On the fixed shoulder ring of a painting robot one piece must hold the lower pin of the balancing spring, which pulls with up to 4.3 kN, and two crash dampers that stop the swinging arm with 37 kN, one at a time; 200 a year. With the ring's front face as zero height and the shoulder axis as centre, the ring has a pocket 68.12 mm long and 18 mm deep with 6 mm corners, its outer wall at 152.06 mm radius, with two M12 threads 42 mm apart at 140 mm; the pin, with a 16 mm pilot and an M12 end, stands at 140 mm radius on a face 56.5 mm up. The dampers (32 × 48 mm, M12 studs) lie 22 mm up, tangent to a 134 mm radius at 37° either side of the middle and seated 38 mm before the tangent point, and the arm's slot sweeps past at radii of 113 and 157 mm, with a roof 43 mm up beyond the pin.

The damper's blow decides this part, so I want solid steel that sits in the ring and doesn't rely on screws in shear. It is milled from C45 flat bar.

A foot 68 × 24 mm fills the pocket's length and lies against its outer wall, so the walls take the thrust. Above the ring the head widens to an arc between 121 and 155 mm radius, inside the slot's sweep, and stays 4 mm under the roof. Its two ends are cut square to the dampers, so each is struck along its own axis.

About 30 kN of the blow acts along the pocket, 40 mm above its floor: 1.2 kNm of tilt. The spring pulls the same way, 83 mm above the floor, and adds 0.4 kNm. Two M12 screws at 43 kN, 13 and 55 mm from the edge it would tip on, hold 2.9 kNm.

The blow's other 22 kN press the foot against the outer wall and tilt it over its outer edge. A foot that tips this way bears on the wall's top, 18 mm above the floor, so the blow has only 22 mm of lever left: 0.5 kNm. The screws stand only 12 mm from that edge and hold 1.0 kNm. Both tilts hang on the same two screws, so they must be tightened to 43 kN with a torque wrench. It can leave them a quarter short, and they then still hold 0.8 kNm outward and 2.2 kNm along the pocket.

A 28 mm boss lifts the pin's face to its height. The 20 mm deep pilot bore takes the pin's bending, and the thread below only keeps it in.

CAD program (CadQuery, mm):

```python
"""Anchor block. Stands in a pocket of the shoulder ring: it carries the balancer's lower pin, and the swinging arm's two buffers (the dampers).

The origin lies on the pin's axis, with the shoulder axis at y = -140; the ring's front face is at z = 156."""

import math
import cadquery as cq


def sin(degrees):
    return math.sin(math.radians(degrees))


def cos(degrees):
    return math.cos(math.radians(degrees))


def polar(radius, degrees):
    return radius * cos(degrees), radius * sin(degrees)


PITCH = {3: 0.5, 4: 0.7, 5: 0.8, 6: 1, 8: 1.25, 10: 1.5, 12: 1.75, 16: 2}
CLEAR = {3: 3.4, 4: 4.5, 5: 5.5, 6: 6.6, 8: 9, 10: 11, 12: 13.5, 16: 17.5, 20: 22}
BUFFER_LENGTH = 48
BUFFER_THREAD = 12
BUFFER_STUD = 10
RING_FRONT = 156
SPRING_R = 140
SPRING_Z = 221
EYE_BEARING = (16, 22, 16)
PILOT, STUD, PIN_FACE = 20, 16, SPRING_Z - EYE_BEARING[2] / 2 - 0.5  # depth of a spring pin's pilot, length of its M12, face that it stands on
ANCHOR, ANCHOR_BOLTS, ANCHOR_FLOOR, ANCHOR_HEADS = (68, 24, 6), [(-21, 0), (21, 0)], RING_FRONT - 18, 181
ANCHOR_HEAD = (121, 155, 160, 195)
ANCHOR_BOSS = 28
ARM_STOP = (134, 143, 38)
ARM_STOP_Z = 178


def drill(body, plane, d, depth):
    return body.cut(cq.Workplane(plane).circle(d / 2).extrude(-depth))


def tap(body, plane, m, depth):
    """A blind thread, drilled three pitches deeper."""
    body = drill(body, plane, m, depth)
    return drill(body, plane, round(m - PITCH[m] + 0.01, 1), depth + 3 * PITCH[m])


def buffer_seat(side):
    """The place of a buffer. It looks away from the block, along the tangent to a circle at the angle, from that far back."""
    radius, angle, back = ARM_STOP
    a = side * angle - 90
    x, y = polar(radius, a)
    origin = (x - side * back * sin(a), y + side * back * cos(a) - SPRING_R, ARM_STOP_Z)
    return cq.Plane(origin=origin, xDir=(cos(a), sin(a), 0), normal=(side * sin(a), -side * cos(a), 0))


ANCHOR_SEATS = [buffer_seat(side) for side in (1, -1)]

inner, outer, under, top = ANCHOR_HEAD
length, width, radius = ANCHOR

body = (
    cq.Workplane("XY", origin=(0, -SPRING_R, under))
    .moveTo(*polar(inner, 60))
    .lineTo(*polar(outer, 60))
    .threePointArc(polar(outer, 90), polar(outer, 120))
    .lineTo(*polar(inner, 120))
    .threePointArc(polar(inner, 90), polar(inner, 60))
    .close()
    .extrude(top - under)
)
for seat in ANCHOR_SEATS:
    body = body.cut(cq.Workplane(seat).rect(80, 80).extrude(BUFFER_LENGTH))

foot = (
    cq.Workplane("XY", origin=(0, 0, ANCHOR_FLOOR))
    .rect(length, width)
    .extrude(under - ANCHOR_FLOOR)
    .edges("|Z")
    .fillet(radius)
)
boss = cq.Workplane("XY", origin=(0, 0, top)).circle(ANCHOR_BOSS / 2).extrude(PIN_FACE - top)
body = body.union(foot).union(boss)

for seat in ANCHOR_SEATS:
    body = tap(body, seat, BUFFER_THREAD, BUFFER_STUD + 3)

for d, floor in ((CLEAR[12], ANCHOR_FLOOR), (19, ANCHOR_HEADS)):
    body = body.cut(
        cq.Workplane("XY", origin=(0, 0, floor))
        .pushPoints(ANCHOR_BOLTS)
        .circle(d / 2)
        .extrude(PIN_FACE - floor)
    )

# The pilot bore and the thread of a spring pin.
pin_seat = cq.Plane(origin=(0, 0, PIN_FACE), xDir=(1, 0, 0), normal=(0, 0, 1))
body = tap(body, pin_seat, 12, PILOT + STUD + 3)
body = drill(body, pin_seat, EYE_BEARING[0], PILOT)

result = body
```
